We need the member that ties the front and rear beams together over each pair of wheels; four a year. The beams' inner faces are 1,109.2 mm apart. Each beam is 25.4 mm thick and 50.8 mm tall, with two 6.6 mm holes through it on the rail's centre line, 12.7 mm above and below mid-height. An M6 screw through them can stand 15 mm proud of the inner face.

Two 45° braces from each leg meet the underside, centred 133 and 295 mm from the rail's end. At peak drive the longer one pushes or pulls with about 600 N vertically. The customer will also hang sensors anywhere along the member, using hand tools. It lives outdoors in dry weather and dust.

Braces have to be held at fixed points and sensors at points nobody knows yet, so I want a slot along every face. T-slot profile in 6063-T6 gives that with no machining along its length. I take the two-cell section, 25.4 x 50.8 mm, and stand it on edge: it matches the beams' height and puts its depth against the braces' 600 N.

It is sawn square to 1,109.2 mm, so the ends butt on the beams and set their distance. The section's two core holes already lie 12.7 mm above and below the middle, in line with the beams' holes. I tap both M6 at each end, 18 mm deep, which leaves 3 mm beyond a screw that stands 15 mm proud. Two screws per end also stop the rail from twisting. Anodising covers it after sawing and tapping.

The model, in build123d:

```python
"""Outer rail."""

import functools
import math
from build123d import *

X = Vector(1, 0, 0)
Y = Vector(0, 1, 0)
STANDING = (Align.CENTER, Align.CENTER, Align.MIN)
ROOT2 = math.sqrt(2)
PLATE = 10
P = 25.4
SLOT, LIP, CAVITY, SLOT_DEEP, WEB = 6.5, 2.2, 14, 8.2, 2.2
CORE_HOLE, PROFILE_R = 5, 1.5
SCORE_AT, SCORE_W, SCORE_DEEP = 7.6, 2.4, 0.2
END_TAP = 18  # M6
TOP = 772
UNDER = TOP - 2 * P
MID = TOP - P
LOWER_SLOT = TOP - 1.5 * P
BEAM_L, OUTER_Y = 1740, 580
INNER_Y = OUTER_Y - P
RAIL_X = 575
RAIL_FACE = RAIL_X - P / 2
LONG_RUN, SHORT_RUN, TIE_RUN = 295, 133, 386  # from the corner to the middle of each mitre
STRUT_AT, STRUT_L, BEARER_AT = 194, 500, 300
STRUT_ROOT = Vector(RAIL_FACE, TIE_RUN - INNER_Y, LOWER_SLOT) + (-X - Y) * (STRUT_AT / ROOT2) + (Y - X) * (P / 2 / ROOT2)
BEARER_ROOT = STRUT_ROOT + (Y - X) * (BEARER_AT / ROOT2) + (X + Y) * (P / 2 / ROOT2)
BEARER_L = (RAIL_FACE - BEARER_ROOT.X) * ROOT2
BATTERY_BEARER_L = 130
SENSOR_POST_L = 195
MAST_LEAN = 16
KNEE_Z = 1030
MAST_TOP = 1250
BRIDGE_Z = 1031
LEAN = Vector(-math.sin(math.radians(MAST_LEAN)), 0, math.cos(math.radians(MAST_LEAN)))
MAST_LEG_L = (KNEE_Z - TOP) / LEAN.Z
KNEE_SHIFT = P / 2 / LEAN.Z - P / 2
MAST_X = RAIL_X + LEAN.X * MAST_LEG_L - KNEE_SHIFT
BRIDGE_L = 2 * MAST_X - P
LEG_BOTTOM = 398
BASE_TOP = MID + PLATE


def drill(at, way, d, depth):
    """A hole from a point along a direction."""
    with Locations(Plane(at, z_dir=way)):
        Cylinder(d / 2, depth, align=STANDING, mode=Mode.SUBTRACT)


def outline(points, plane=Plane.XY, radius=0):
    """A sketch through corners (x, y) or (x, y, corner radius)."""
    turning = sum(a[0] * b[1] - b[0] * a[1] for a, b in zip(points, [*points[1:], points[0]]))
    with BuildSketch(plane) as sketch:
        Polygon(*[p[:2] for p in points[::1 if turning > 0 else -1]], align=None)
        for x, y, *own in points:
            if r := own[0] if own else radius:
                fillet(sketch.vertices().sort_by_distance((x, y, 0))[0], r)
    return sketch.sketch


@functools.cache
def profile_section(cells):
    """The 1010 (one cell) or 1020 (two cells) T-slot section."""
    half, web = P / 2, WEB / ROOT2
    floor = half - SLOT_DEEP
    side = [(SLOT / 2, half), (SLOT / 2, half - LIP), (CAVITY / 2, half - LIP), (CAVITY / 2, CAVITY / 2 + web), (floor - web, floor)]
    cuts = [outline(side + [(-x, y) for x, y in side[::-1]])]
    cuts += [outline([(x - SCORE_W / 2, half), (x, half - SCORE_DEEP), (x + SCORE_W / 2, half)]) for x in (-SCORE_AT, SCORE_AT)]
    waist = half - CAVITY / 2 - WEB
    quarter = [(floor - web, SLOT_DEEP), (half - waist - web, waist), (half - LIP, waist)]
    right = quarter + [(x, -y) for x, y in quarter[::-1]]
    void = outline(right + [(-x, y) for x, y in right[::-1]])
    faces = {0: (0, 90, 180, 270)} if cells == 1 else {half: (0, 90, 270), -half: (90, 180, 270)}
    with BuildSketch() as section:
        RectangleRounded(P, cells * P, PROFILE_R)
        with Locations(*[Location((0, y), turn) for y, turns in faces.items() for turn in turns]):
            add(cuts, mode=Mode.SUBTRACT)
        with Locations(*[(0, y) for y in faces]):
            Circle(CORE_HOLE / 2, mode=Mode.SUBTRACT)
        if cells == 2:
            add(void, mode=Mode.SUBTRACT)
    return section.sketch


CUTS = {
    "beam": (BEAM_L, 2, 0, 0),
    "rail": (2 * INNER_Y, 2, 0, 0),
    "bridge": (BRIDGE_L, 2, 0, 0),
    "battery bearer": (BATTERY_BEARER_L, 2, 0, 0),
    "leg post": (UNDER - LEG_BOTTOM, 1, 0, 0),
    "long brace": (LONG_RUN * ROOT2, 1, -45, 45),
    "short brace": (SHORT_RUN * ROOT2, 1, -45, 45),
    "corner tie": (TIE_RUN * ROOT2, 1, -45, 45),
    "delta strut": (STRUT_L, 1, 0, 0),
    "deck bearer": (BEARER_L, 1, 0, 45),
    "mast leg": (MAST_LEG_L, 1, MAST_LEAN, MAST_LEAN),
    "mast": (MAST_TOP - KNEE_Z, 1, 0, 0),
    "centre post": (BRIDGE_Z - P - BASE_TOP, 1, 0, 0),
    "sensor post": (SENSOR_POST_L, 1, 0, 0),
}


def sawn(name):
    """A length of profile along x from the origin; the mitres lean with z."""
    length, cells, start, end = CUTS[name]
    section = Plane.YZ.offset(-P) * profile_section(cells)
    with BuildPart() as part:
        extrude(section, amount=length + 2 * P, dir=X)
        split(bisect_by=Plane((0, 0, 0), z_dir=X.rotate(Axis.Y, start)), keep=Keep.TOP)
        split(bisect_by=Plane((length, 0, 0), z_dir=X.rotate(Axis.Y, end)), keep=Keep.BOTTOM)
    return part.part


with BuildPart() as part:
    add(sawn("rail"))
    for z in (-P / 2, P / 2):
        drill((0, 0, z), X, 6, END_TAP)
        drill((2 * INNER_Y, 0, z), -X, 6, END_TAP)

result = part.part
```
